The sampler has a small rinsing pump in a box of its own beside it, and this is the box's lid. The datum is the bench below the middle of the front panel, y to the rear.

The chassis is a folded tray 118 wide. Its floor is at z 6, its front panel at y 0 reaches up to z 82.5, and its rear panel has its outer face at y 125.5, with M3 nuts at x ±40, z 71. Its sides are open, with the motor and a circuit board inside. On the rear panel a round plug sits at x 28, z 45 with a nut 22 across. The user takes the lid off to reach the board. It sees water, the odd drop of acid and hands, but no load. We make 40 a year.

Since the chassis has a front and a rear but no sides, the lid supplies top and sides in one piece, and drops on from above. It is lasered from 1.5 mm 5052, folded, tumbled and powder coated.

The sides are 119 apart inside, 0.5 clear of the chassis on each side. They end at z 4, 2 below the chassis floor, so water running down them drips off outside the box. The top rests on the front panel at 82.5 and overhangs it by 3, so drips from the top fall clear of the panel's face.

At the rear a short flange of 17 folds down over the panel. It ends at z 64, above the plug and its nut, and takes the two M3 screws through 3.4 holes. They are the only fasteners, and both are reached from behind. The flange stops 4 short of the top's flat width at each end, so it does not foul the side bends. The side bends have an inner radius of 3.

Outside the flange's ends the top and the sides run on to y 127, 1.5 past the rear panel's outer face. If they stopped at y 124, where the flange's bend begins, they would be level with the panel's inner face. The panel's upper edge is at z 80.5, 2 below the top, so water off the top could then run in behind the panel. A slit 1 wide parts the top from each end of the flange, so that the flange can be folded. The slits lie right above the panel's edge, so they are filled with neutral silicone sealant after coating, before the lid goes on.

The part in FreeCAD (millimetres):

```python
"""Pump hood."""

import FreeCAD as App
import Part
from FreeCAD import Vector

BACK = Vector(0, 1, 0)
DOWN = Vector(0, 0, -1)
SIDES = (-1, 1)
CLEAR = {3: 3.4, 4: 4.5, 5: 5.5}
SHEET = 1.5  # thickness, and inner radius of the rear bend
BEND = 2 * SHEET
RETURN = 17  # flat length of the rear flange
SLIT = 1  # between the top's rear corners and the flange's ends; filled with sealant after coating
PUMP_HALF = 61
PUMP_Y = (-3, 127)
PUMP_H = 84
HOOD_R = 3
PUMP_REAR, HOOD_FIX_X, HOOD_FIX_Z = PUMP_Y[1] - SHEET, 40, 71


def block(x, y, z):
    """A box between the limits x, y and z."""
    size = [abs(b - a) for a, b in (x, y, z)]
    return Part.makeBox(*size, Vector(min(x), min(y), min(z)))


def flange(a, b, inside, out, leg, t=SHEET, r=SHEET):
    """A square bend on the edge a-b of a sheet's inner face, and the leg of the given length after it."""
    hinge, axis = a + inside * r, out.cross(inside)
    section = Part.Face(Part.makePolygon([a, b, b - inside * t, a - inside * t, a]))
    bend = section.revolve(hinge, axis, 90)
    flat = section.rotated(hinge, axis, 90).extrude(inside * leg)
    return [bend, flat]


flat, under, rear = PUMP_HALF - HOOD_R - SHEET, PUMP_H - SHEET, PUMP_Y[1] - BEND
top = block((-flat, flat), (PUMP_Y[0], rear), (under, PUMP_H))
parts = flange(Vector(4 - flat, rear, under), Vector(flat - 4, rear, under), DOWN, BACK, RETURN)
for s in SIDES:
    parts.append(block((s * (flat - 4 + SLIT), s * flat), (rear, PUMP_Y[1]), (under, PUMP_H)))  # top and sides run on past the rear panel
    parts += flange(Vector(s * flat, PUMP_Y[0], under), Vector(s * flat, PUMP_Y[1], under), DOWN, Vector(s, 0, 0), under - HOOD_R - 4, r=HOOD_R)
hood = top.multiFuse(parts).removeSplitter()
for s in SIDES:
    hood = hood.cut(Part.makeCylinder(CLEAR[3] / 2, SHEET, Vector(s * HOOD_FIX_X, PUMP_REAR, HOOD_FIX_Z), BACK))

result = hood
Part.show(result)
```
